Across the front of a hot-swap drive carrier lies a hand lever that must push the carrier at least 5 mm out of its bay, draw it home over at least the last 4 mm against 45 N with at most 10 N at the hand, and then serve as the handle for a 100 N pull, shut or open. With the 2 mm pivot pin as datum and the lever shut, the bay's fixed rim lies from 0.65 mm in front to 1.75 mm behind and begins 2.9 mm outboard; the frame's nose fills 21.3 mm of height round the pin, reaches 2.6 mm in front of it, and 1.6 mm in front farther along the lever, and offers stop faces 3.1 to 6.4 mm from the pin at 80° of swing; the front wall begins 4.5 mm along the lever, 4.9 mm behind, and slants forward to be 2.8 mm behind from 6.5 mm on; and a latch bolt, 14 mm high, reaches back to 75.7 mm along the lever, with its holding face 0.1 mm behind the pin's axis. The carrier is 26.1 mm high, and 200,000 levers are needed a year, to V-0.

Small claws and a long arm call for a stiff plastic, so the lever is PBT-GF30 V0, moulded as a channel. It has a 1.6 mm web and two 2.2 mm cheeks that straddle the nose.

Each cheek has two claws with a 2.7 mm gap for the rim. The front one reaches 6 mm from the pin and pushes out about 6 mm. The rear one reaches 7.5 mm, catches the rim at about 45° and draws in about 5 mm. With the tip at 77.7 mm, pushing out takes 45 × 6 / 77.7 = 3.5 N and drawing in about 6 N, before friction. The front claw's root sees 22.5 × 3.4 / 2.7 mm³ = 28 MPa, without counting its rib.

Two lugs inside the heel meet the stops at 80°. The pull then puts 17 N across the lever, and the lugs take 314 N between them. At the tip, a sunk lip 1.3 mm thick goes 2 mm behind the bolt, with a chamfer to push it aside.

The model, in FreeCAD:

```python
"""Lever."""

import FreeCAD as App
import Part
from FreeCAD import Vector
from math import radians, sin, tan

DRAFT = 0.5
SLOPE = tan(radians(DRAFT))
HEIGHT = 26.1
HALF = HEIGHT / 2
FRONT = -159
PIVOT = (-155.5, -51.5)
PIVOT_D = 2
LEVER_FACE, LEVER_BACK, LEVER_L, HEEL_R = FRONT - PIVOT[0], 2, 77.7, 5.7
CHEEK, WEB_T, WEB_END = 2.2, 1.6, 2.2
CHEEK_Z, WEB_X = HALF - CHEEK, LEVER_FACE + WEB_T
CLAW_GAP, CLAW_ROOT = (-0.8, 1.9), -2.6  # astride the bay's rim, 2.4 thick and 2.9 outboard of the pin, the maker's own sizes
CLAW_TIPS, CLAW_TIP_X = (-6, -7.5), (2.7, 3.9)
LUG_H, LUG_X, LUG_Y = 2.5, (3.2, 5.4), 0.3  # the lugs end the lever's swing
LIP_X, LIP_T, LIP_L, LIP_Z = 0.2, 1.3, 3.2, 7.5  # the lip that the latch holds


def outline(*corners):
    """A polygon's face; a corner (u, v, r) is rounded."""
    points = [Vector(c[0], c[1], 0) for c in corners]
    rounds = []
    for i, corner in enumerate(corners):
        p = points[i]
        r = corner[2] if len(corner) == 3 else 0
        a = (points[i - 1] - p).normalize()
        b = (points[(i + 1) % len(points)] - p).normalize()
        half = a.getAngle(b) / 2
        setback = r / tan(half)
        middle = p + (a + b).normalize() * (r / sin(half) - r)
        rounds.append((r, p + a * setback, middle, p + b * setback))
    edges = []
    for i, (r, start, middle, end) in enumerate(rounds):
        edges.append(Part.LineSegment(rounds[i - 1][3], start).toShape())
        if r:
            edges.append(Part.Arc(start, middle, end).toShape())
    return Part.Face(Part.Wire(edges))


def block(x, y, z):
    """A box between the limits x, y and z."""
    return Part.makeBox(x[1] - x[0], y[1] - y[0], z[1] - z[0], Vector(x[0], y[0], z[0]))


def drafted_block(x, y, z):
    """A box between the limits x, y and z that narrows by the draft towards +x."""
    inset = (x[1] - x[0]) * SLOPE
    wedge = Part.makeWedge(
        -y[1], x[0], z[0], z[0] + inset, -y[1] + inset,
        -y[0], x[1], z[1], z[1] - inset, -y[0] - inset,
    )
    return wedge.rotated(Vector(0, 0, 0), Vector(0, 0, 1), -90)


def lever_channel():
    """The room between the lever's cheeks. The web stops short of the frame's nose, and there the draft opens both ways from the lugs."""
    def cheek(x):
        return CHEEK_Z + (x - WEB_X) * SLOPE

    back, front = HEEL_R + 1, cheek(2 * LUG_X[0] - LEVER_FACE)
    start = App.Placement(Vector(0, CLAW_TIPS[1] - 1, 0), App.Rotation(Vector(1, 0, 0), 90))
    channel = outline((WEB_X, CHEEK_Z, 0.6), (WEB_X, -CHEEK_Z, 0.6), (back, -cheek(back)), (back, cheek(back)))
    channel.Placement = start
    channel = channel.extrude(Vector(0, LEVER_L + 2 - CLAW_TIPS[1], 0))
    nose = outline((LEVER_FACE, front), (LEVER_FACE, -front), (LUG_X[0], -cheek(LUG_X[0])), (LUG_X[0], cheek(LUG_X[0])))
    nose.Placement = start
    nose = nose.extrude(Vector(0, WEB_END + 1 - CLAW_TIPS[1], 0))
    return channel.fuse(nose)


profile = outline(
    (LEVER_FACE, LEVER_L, 0.4), (LEVER_FACE, CLAW_TIPS[0], 1.2), (CLAW_GAP[0] - 0.3, CLAW_TIPS[0], 1.2), (CLAW_GAP[0], CLAW_ROOT, 0.3), (CLAW_GAP[1], CLAW_ROOT, 0.3),
    *[(x, CLAW_TIPS[1], 0.6) for x in CLAW_TIP_X], (HEEL_R - 0.3, CLAW_ROOT - 0.6, 8), (HEEL_R, 2.6, 5), (LEVER_BACK, 5.4, 3), (LEVER_BACK, LEVER_L, 1.8),
)
cheek = profile.translated(Vector(0, 0, -HALF)).extrude(Vector(0, 0, HEIGHT))

lever = cheek.cut(lever_channel())

# Ribs on the front claws, and the stop lugs
lug_z = (CHEEK_Z - LUG_H, HALF)
ribs = cheek.common(block((LEVER_FACE, WEB_X - 0.3), (CLAW_TIPS[0], CLAW_ROOT - 0.2), lug_z))
lugs = block(LUG_X, (CLAW_ROOT, LUG_Y), lug_z)
for part in (ribs, lugs):
    lever = lever.fuse(part).fuse(part.mirror(Vector(0, 0, 0), Vector(0, 0, 1)))

# Sunk lip at the tip, for the latch's bolt
lip = drafted_block(
    (WEB_X, LIP_X + LIP_T),
    (LEVER_L - LIP_L - WEB_T, LEVER_L),
    (-LIP_Z - WEB_T, LIP_Z + WEB_T),
)
recess = drafted_block((LEVER_FACE, LIP_X), (LEVER_L - LIP_L, LEVER_L + 1), (-LIP_Z, LIP_Z))
lead_in = (
    outline((LIP_X + 0.6, LEVER_L), (LIP_X + LIP_T, LEVER_L - 0.9), (LIP_X + LIP_T, LEVER_L))
    .translated(Vector(0, 0, -LIP_Z - WEB_T))
    .extrude(Vector(0, 0, 2 * (LIP_Z + WEB_T)))
)
lever = lever.fuse(lip).cut(recess).cut(lead_in)

pivot_hole = Part.makeCylinder(PIVOT_D / 2 + 0.1, HEIGHT + 2, Vector(0, 0, -HALF - 1))
result = lever.cut(pivot_hole).removeSplitter()
Part.show(result)
```
